Depths are from the boiler's rim.
- Holds at least 120 ml of ground coffee, filled level, and leads hot water up into it from below.
- Boiler mouth: a recess 76.4 mm across and 0.8 deep, then a 73.6 mm bore to 4 mm, its top edge chamfered 0.3 mm to clear the bend under a flange, and 75.5 mm below that. The part hangs here, flush with the rim, and lifts out by hand.
- A rubber seal presses on its top edge.
- Sieve: a disc 68 mm across and 0.8 thick, held for life under the coffee.
- Water stands up to 37 mm below the rim before brewing. The coffee must still be dry.
- A 12 mm riser tube joins centrally, 47 mm down.
- No welding or brazing.
- Water at 120 °C; food contact.
- 200,000 a year.

Sheet suits this thin, round cup: 0.8 mm aluminium 1050-H14, deep drawn in stages. The sheet's thickness equals the recess's depth, so the 76 mm flange lies flush.

The cup is 71 mm inside at the top. That leaves 0.5 mm round it in the 73.6 mm bore, and a slight taper helps it out.

The water level sets the depth. A ledge at 36 mm carries the sieve 1 mm above the water. The coffee is then 35.2 mm deep: π × 35.1² × 35.2 = 136 ml, or about 135 after the bead.

That bead is rolled into the wall above the sieve and overlaps its edge by about 0.5 mm, so no weld or loose ring is needed. Below, a cone spreads the water under the sieve's holes. It ends in a flat floor with a 12.2 mm hole, where the tube can be swaged.

The model, in FreeCAD:

```python
"""Funnel. The bead is rolled in above the sieve, and closes the wall round it on its ledge."""

import math

import FreeCAD as App
import Part
from FreeCAD import Vector

FUNNEL_T = 0.8
FUNNEL_D = 76
CUP_D = 71
CUP_H = 36
LEDGE_D, LEDGE_W = 69.2, 3  # the step that the sieve lies on
CONE_H, CONE_R, DRAW_R, BEAD_H, BEAD_W = 11, 10, 2, 0.8, 4
TUBE_HOLE = 12.2
TUBE_Z = -CUP_H - CONE_H
SIEVE_D = 68
SIEVE_T = 0.8


def sheet_shell(inside, thickness):
    """The turned wall that lies outside a line of (r, z, inner radius), which runs level at the rim and the foot."""
    points = [Vector(p[0], 0, p[1]) for p in inside]
    inner, outer = [], []  # the bends' arcs, each as start, middle and end
    for before, corner, after, (_, _, radius) in zip(points, points[1:], points[2:], inside[1:-1]):
        u, v = (before - corner).normalize(), (after - corner).normalize()
        half = u.getAngle(v) / 2
        bisector = (u + v).normalize()
        centre = corner + bisector * (radius / math.sin(half))
        tangent = radius / math.tan(half)
        arc = [corner + u * tangent, centre - bisector * radius, corner + v * tangent]
        # the outside of a bend is tighter where the line turns towards it
        outer_radius = radius - thickness if u.cross(v).y > 0 else radius + thickness
        inner.append(arc)
        outer.append([centre + (p - centre) * (outer_radius / radius) for p in arc])

    rim, foot = points[0], points[-1]
    down = Vector(0, 0, -thickness)
    profile = []
    last = rim
    for start, middle, end in inner:
        profile += [Part.LineSegment(last, start), Part.Arc(start, middle, end)]
        last = end
    profile += [Part.LineSegment(last, foot), Part.LineSegment(foot, foot + down)]
    last = foot + down
    for start, middle, end in reversed(outer):
        profile += [Part.LineSegment(last, end), Part.Arc(end, middle, start)]
        last = start
    profile += [Part.LineSegment(last, rim + down), Part.LineSegment(rim + down, rim)]
    face = Part.Face(Part.Wire([curve.toShape() for curve in profile]))
    return face.revolve(Vector(0, 0, 0), Vector(0, 0, 1), 360)


def funnel_line(foot):
    """Flange, tapered cup down to the given foot, the sieve's ledge and the cone."""
    return [(FUNNEL_D / 2, 0), (CUP_D / 2, 0, 2 * FUNNEL_T), *foot, (LEDGE_D / 2 - LEDGE_W, -CUP_H, 2 * DRAW_R), (CONE_R, TUBE_Z, 2 * DRAW_R), (TUBE_HOLE / 2, TUBE_Z)]


edge, top = SIEVE_D / 2, SIEVE_T - CUP_H
bead = [(LEDGE_D / 2 + 0.1, top + BEAD_W, 1.2), (edge - BEAD_H, top + BEAD_W / 2, 1.8), (edge, top, 1.2), (edge, -CUP_H, 0.1)]

result = sheet_shell(funnel_line(bead), FUNNEL_T)
Part.show(result)
```
